Where a drone's leg meets its landing skid, two identical pieces close over the tubes from opposite sides. Design that piece.

- Skid and leg are both aluminium tube, 18 mm outside with a 1.5 mm wall, at right angles in one plane. The leg's sawn end stops 9.4 mm from the skid's axis.
- Both tubes have 3.2 mm cross-holes square to that plane: one where the axes meet, one 20 mm up the leg.
- A landing puts 172 N on each leg, which leans 20° from upright.
- Dealers replace bent legs in the field with hand tools.
- It stands in wet crops and is hosed daily.
- 16,000 a year, counting both pieces of each joint.

The tubes are already drilled, so bolts can carry the load into the piece. No bolt joins both tubes, so the piece has to pass the leg's 172 N on to the skid as well as hold the tubes square. The leg's M3 bolt bears on 3.3 mm of wall in each half: 172 / (2 × 3 × 3.3) = 8.7 MPa. Glass-filled nylon bears several times that, even wet, without corroding, and at 16,000 a year it is moulded. The shape is symmetrical about the leg, so one piece turned over makes its own partner and one mould serves.

Two half troughs of 18 mm bore meet in a T, 42 mm along the skid and 45 mm up the leg, with a wall of about 3 mm. A thin web fills the corners between them. Two M3 bolts go through halves and tubes, one in the skid and one in the leg, so neither tube can pull out or turn.

Two ears at the top take another pair of M3 screws, 39 mm up and 16.5 mm either side. Each split face stands back 0.3 mm, so the halves grip the tubes before they touch. The mould parts on that face and needs no slides.

The part in FreeCAD (millimetres):

```python
"""Tee half. Its split face is at z = SPLIT; the skid lies along x and the leg along y."""

from math import radians, sqrt, tan

import FreeCAD as App
import Part
from FreeCAD import Vector

LEG_D = 18
TEE_D, TEE_HALF, TEE_H, TEE_EAR, SPLIT = 24, 21, 45, 5.5, 0.3
TEE_SCREWS, TEE_BOLTS = [(-16.5, 39), (16.5, 39)], [(0, 0), (0, 20)]  # ears; bolts through skid and leg
X, Y, Z = Vector(1, 0, 0), Vector(0, 1, 0), Vector(0, 0, 1)


def lean(height, degrees):
    return height * tan(radians(degrees))


def polygon(points, z):
    return Part.makePolygon([Vector(x, y, z) for x, y in points + points[:1]])


def oblong(x0, x1, y0, y1, z, corner=0, less=0):
    """A rectangle with round corners, drawn in by `less` all round."""
    x0, x1, y0, y1 = x0 + less, x1 - less, y0 + less, y1 - less
    if not corner:
        return polygon([(x0, y0), (x1, y0), (x1, y1), (x0, y1)], z)
    r = corner - less
    k = r * (1 - sqrt(0.5))

    def line(a, b):
        return Part.LineSegment(Vector(*a, z), Vector(*b, z)).toShape()

    def arc(a, b, c):
        return Part.Arc(Vector(*a, z), Vector(*b, z), Vector(*c, z)).toShape()

    return Part.Wire([
        line((x0 + r, y0), (x1 - r, y0)),
        arc((x1 - r, y0), (x1 - k, y0 + k), (x1, y0 + r)),
        line((x1, y0 + r), (x1, y1 - r)),
        arc((x1, y1 - r), (x1 - k, y1 - k), (x1 - r, y1)),
        line((x1 - r, y1), (x0 + r, y1)),
        arc((x0 + r, y1), (x0 + k, y1 - k), (x0, y1 - r)),
        line((x0, y1 - r), (x0, y0 + r)),
        arc((x0, y0 + r), (x0 + k, y0 + k), (x0 + r, y0)),
    ])


def inset(points, by):
    """An anticlockwise outline with each side moved inward."""
    moved = []
    for a, b, c in zip(points[-1:] + points[:-1], points, points[1:] + points[:1]):
        m, n = (Vector(p[1] - q[1], q[0] - p[0], 0).normalize() for p, q in ((a, b), (b, c)))
        shift = (m + n) * (by / (1 + m.dot(n)))
        moved.append((b[0] + shift.x, b[1] + shift.y))
    return moved


def tapered(points, *steps):
    """A prism through (z, inset) steps."""
    return Part.makeLoft([polygon(inset(points, by), z) for z, by in steps], True, True)


def pad(x0, x1, y0, y1, z0, z1, corner=0, draft=1):
    """A block that narrows from z0 to z1."""
    low = oblong(x0, x1, y0, y1, z0, corner)
    high = oblong(x0, x1, y0, y1, z1, corner, lean(abs(z1 - z0), draft))
    return Part.makeLoft([low, high], True, True)


def boss(at, way, d, length, draft=0):
    """A round that starts d across and narrows along its way."""
    if draft:
        return Part.makeCone(d / 2, d / 2 - lean(length, draft), length, at, way)
    return Part.makeCylinder(d / 2, length, at, way)


# The skid and leg run towards -x and -y, which keeps their seams below the split
skid_end, leg_end = Vector(TEE_HALF, 0, 0), Vector(0, TEE_H, 0)
tee = boss(skid_end, -X, TEE_D, 2 * TEE_HALF)
tee = tee.fuse(boss(leg_end, -Y, TEE_D - 0.2, TEE_H))
(left, y), (right, _) = TEE_SCREWS
tee = tee.fuse(pad(left - 4.4, right + 4.4, y - 4.4, y + 4.4, 0, TEE_EAR, 4, 2))
tee = tee.fuse(tapered([(-TEE_HALF + 3, 5), (TEE_HALF - 3, 5), (TEE_HALF - 3, 11), (11, 22), (-11, 22), (-TEE_HALF + 3, 11)], (0, 0), (2.5, 0.1)))
for bx, by in TEE_BOLTS:
    tee = tee.fuse(boss(Vector(bx, by, TEE_D / 2 + 0.3), -Z, 8, 2.5, -5))
tee = tee.removeSplitter()
tee = tee.common(pad(-TEE_HALF, TEE_HALF, -20, TEE_H, SPLIT, 15, draft=1.5))
for bx, by in TEE_SCREWS + TEE_BOLTS:
    tee = tee.cut(boss(Vector(bx, by, 0), Z, 3.4, TEE_D))
tee = tee.cut(boss(skid_end, -X, LEG_D, 2 * TEE_HALF))
tee = tee.cut(boss(leg_end, -Y, LEG_D, TEE_H))

result = tee.removeSplitter()
Part.show(result)
```
